A frame must hold two optical read heads over the disc of an instrument's motor, which turns relative to it. Datum: mounting face and shaft axis, in mm.

- Mounting: M2.5 threads at radius 39.5, 0/120/240°; 2.5 dowels there at 45/225°, 4 high.
- Clear inside: winding foot 73.9 across, 3 high; rotor 72 to height 25; disc 70 to 26.9; shaft to 32.3.
- Two 6.45 lead sleeves leave at 68° and 90°, height 4.2.
- Heads: 12 x 10 bodies with 2.1 corner radii at radius 29, 90/270°, bonded in; collars rest at 30.5.
- Circuit board: underside 33.5, bore 43 with four notches, 6 across, centred at radius 22, 45/135/225/315°; M2.5 screws at radius 39.5, same angles.
- Tilt sensor: pilot 38.98, seat 37.8, M2.5 screws at radius 22, same angles.
- Everything passes an 85 bore.
- A head shift of 1 µm reads as 7 arc seconds.
- 4,000 a year.

The heads must keep their place when the board is changed, so this frame carries them and the board only lies above. It is a die-cast A380 cup, because 4,000 a year repay a tool and the cup needs bosses at several heights.

The wall is just under 3 mm thick. As cast, its inside tapers from 74.2 mm at the foot to 73.6 mm under the deck, which clears the rotor by 0.8 mm. The 2.6 mm deck begins 1 mm above the disc.

The winding's foot is the tight spot. The bare casting would clear it by only 0.1 mm a side, and a casting this wide can come out 0.2 mm or more under size, so the cup might not go on. The lowest 4 mm of the inside is therefore turned to 74.5 mm, in the setting that machines the foot; that leaves 0.3 mm a side, and 0.8 mm of wall inside the mounting screws' holes.

The foot and its dowel holes are machined first. From them come the head seats and the 39 mm collar bore, so heads and tilt sensor share one datum. Long bosses carry the mounting screws to the deck, and others rise to the board. They stay within 84.7 mm, so the frame passes the bore. Two open slots in the foot let the leads out sideways.

The part in build123d (millimetres):

```python
"""Drive ring."""

import functools
import math
from collections import namedtuple
from build123d import *

Z = Vector(0, 0, 1)
PLAN, FRONT, SIDE = Plane.XY, Plane.XZ, Plane.YZ  # corners on them are (x, y), (x, z) and (y, z); FRONT rises toward -y
PITCH = {2: 0.4, 2.5: 0.45, 3: 0.5, 4: 0.7, 5: 0.8, 6: 1, 8: 1.25}
CLEAR = {2: 2.4, 2.5: 2.9, 3: 3.4, 4: 4.5, 6: 6.6}
Holes = namedtuple("Holes", "name points out d depth pitch counter sink reamed through flat", defaults=(0, None, 0, False, False, False))


def polar(radius, angle):
    return radius * math.cos(math.radians(angle)), radius * math.sin(math.radians(angle))


def circle(radius, angles, z):
    return [(*polar(radius, angle), z) for angle in angles]


def rect(u0, u1, v0, v1, radius=0):
    return [(u0, v0, radius), (u1, v0, radius), (u1, v1, radius), (u0, v1, radius)]


def tapped(name, points, out, d, depth, through=False, pitch=0):
    return Holes(name, points, out, d, depth, pitch or PITCH[d], through=through)


def drilled(name, points, out, d, depth, through=True, **more):
    return Holes(name, points, out, d, depth, through=through, **more)


def lean(length, degrees=1.0):
    """What a draft adds over a length."""
    return length * math.tan(math.radians(degrees))


STOCK = 0.5  # on cast faces that are machined
BOARD_AT = 33.5
RING_R, RING_WALL, DECK, COLLAR = 39.5, (74.2, 79.8), (27.9, 30.5), (39, 42, 37.8)  # the drive ring's deck carries the read heads, and its collar the tilt sensor
FOOT_ROOM = (74.5, 4)  # diameter and height of the room turned for the winding's foot, which the cast wall might not clear
RING_SCREWS, RING_DOWELS, SERVO_SCREWS = circle(RING_R, (0, 120, 240), 0), circle(RING_R, (45, 225), 0), circle(RING_R, (45, 135, 225, 315), 0)
RING_DOWEL, DOWEL_FIT = (2.5, 8), 0.02  # diameter and length; pressed into the part that bears the mounting face with this interference, and loose in the drive ring by the same amount
LEAD_ANGLES, LEAD_AT, LEAD_SLOT = (68, 90), 4.2, 6.5  # two leads leave through slots in the foot of the drive ring
HEAD_R, HEAD, HEAD_SEAT = 29, (12, 10), 2.1  # two read heads, 180 degrees apart; the corner radius of their seats
HOOD_SCREWS, RING_BOSS = circle(22, (45, 135, 225, 315), 0), 5  # in bosses on the collar, which stand in notches of the servo board
RING_BELOW = [drilled("dowels", RING_DOWELS, -Z, RING_DOWEL[0] + DOWEL_FIT, 4.5, through=False, reamed=True), drilled("screw holes", RING_SCREWS, -Z, CLEAR[2.5], DECK[1])]
RING_ABOVE = [
    tapped("board screws", [(x, y, BOARD_AT) for x, y, _ in SERVO_SCREWS], Z, 2.5, 5.3),
    tapped("hood screws", [(x, y, COLLAR[2]) for x, y, _ in HOOD_SCREWS], Z, 2.5, 5.6),
]


def corners(points):
    """For each corner (u, v) or (u, v, radius): the corner itself, or the start, middle and end of its arc."""
    out = []
    for k, p in enumerate(points):
        here, radius = Vector(*p[:2]), p[2] if len(p) > 2 else 0
        back, on = ((Vector(*q[:2]) - here).normalized() for q in (points[k - 1], points[(k + 1) % len(points)]))
        half = math.radians(back.get_angle(on)) / 2
        run = radius / math.tan(half)
        out.append((here + back * run, here + (back + on).normalized() * (radius / math.sin(half) - radius), here + on * run) if radius else (here,))
    return out


def face(points, plane=PLAN):
    """A sketch of lines and tangent arcs."""
    edges, marks = [], corners(points)
    for mark, following in zip(marks, marks[1:] + marks[:1]):
        if len(mark) == 3:
            edges.append(Edge.make_three_point_arc(*mark))
        edges.append(Edge.make_line(mark[-1], following[0]))
    return plane.from_local_coords(Face(Wire(edges)))


def prism(points, start, end, plane=PLAN):
    return Solid.extrude(face(points, plane.offset(start)), plane.z_dir * (end - start))


def post(tip, out, d, length, draft=1.0):
    """A round boss or core pin, d across at its tip, that reaches back from there and grows by its draft."""
    plane = Plane(Vector(tip), z_dir=-out)
    return Solid.make_cone(d / 2, d / 2 + lean(length, draft), length, plane) if draft else Solid.make_cylinder(d / 2, length, plane)


def facing(point, out):
    return Plane(Vector(point), z_dir=out).location


def hole_tools(sets):
    """What the drills, taps and reamers take away."""
    tools = []
    for h in sets:
        r, core = h.d / 2, (h.d - h.pitch - 0.2 * h.reamed) / 2
        mouth = [(h.sink / 2, 1), (h.sink / 2, 0), (r, r - h.sink / 2)] if h.sink else [(h.counter[0] / 2, 1), (h.counter[0] / 2, -h.counter[1]), (r, -h.counter[1])] if h.counter else [(r, 1)]
        if h.through:
            end = [(r, -h.depth - 0.3), (0, -h.depth - 0.3)]
        else:
            floor = -h.depth - 2 * h.pitch - 0.6 * h.reamed
            end = [(r, -h.depth), *([(core, -h.depth), (core, floor)] if core < r else []), (0, floor - core * math.tan(math.radians(20)))]
        tool = Solid.revolve(face([(0, 1), *mouth, *end], FRONT), 360, Axis.Z)
        tools += [facing(point, h.out) * tool for point in h.points]
    return tools


def tube(inside, outside, start, end):
    """The sketch that revolves to a plain ring."""
    return face(rect(inside / 2, outside / 2, start, end), FRONT)


def around(centre, size, more=0.0, radius=1.0):
    return rect(centre[0] - size[0] / 2 - more, centre[0] + size[0] / 2 + more, centre[1] - size[1] / 2 - more, centre[1] + size[1] / 2 + more, radius + more)


def lead_slots():
    half = LEAD_SLOT / 2
    slot = [(-half - 0.1, -2), (half + 0.1, -2), (half, LEAD_AT + half, half - 0.1), (-half, LEAD_AT + half, half - 0.1)]
    return [prism(slot, 35, 43, SIDE).rotate(Axis.Z, angle) for angle in LEAD_ANGLES]


def ring_room():
    return post((0, 0, DECK[0]), Z, RING_WALL[0] - 0.6, DECK[0] + 2, 0.6)


@functools.cache
def ring_casting():
    bore, collar, top = COLLAR
    with BuildPart() as cup:
        revolve(face([(0, -STOCK), (RING_WALL[1] / 2, -STOCK), (RING_WALL[1] / 2 - 0.4, DECK[1], 0.5), (collar / 2 + 0.1, DECK[1], 0.4), (collar / 2, top + STOCK), (0, top + STOCK)], FRONT), Axis.Z)
        add([post((x, y, high), Z, RING_BOSS, high + STOCK, 0.55) for points, high in ((RING_SCREWS, DECK[1]), (SERVO_SCREWS, BOARD_AT)) for x, y, _ in points])
        add([post((x, y, top + STOCK), Z, RING_BOSS, top - DECK[0]) for x, y, _ in HOOD_SCREWS])
        add([ring_room(), post((0, 0, DECK[0] - 1), -Z, bore - 1, 13), *lead_slots()], mode=Mode.SUBTRACT)
    return cup.part


def head_seat(side):
    return around((0, side * HEAD_R), HEAD, 0.05, HEAD_SEAT - 0.05)


with BuildPart() as cup:
    add(ring_casting())
    revolve(tube(COLLAR[0], 90, 0, COLLAR[2]), Axis.Z, mode=Mode.INTERSECT)
    add(post((0, 0, FOOT_ROOM[1]), Z, FOOT_ROOM[0], FOOT_ROOM[1] + 1, 0), mode=Mode.SUBTRACT)
    add([prism(head_seat(side), DECK[0] - 1, DECK[1] + 1) for side in (-1, 1)], mode=Mode.SUBTRACT)
    add(hole_tools(RING_BELOW + RING_ABOVE), mode=Mode.SUBTRACT)

result = cup.part
```
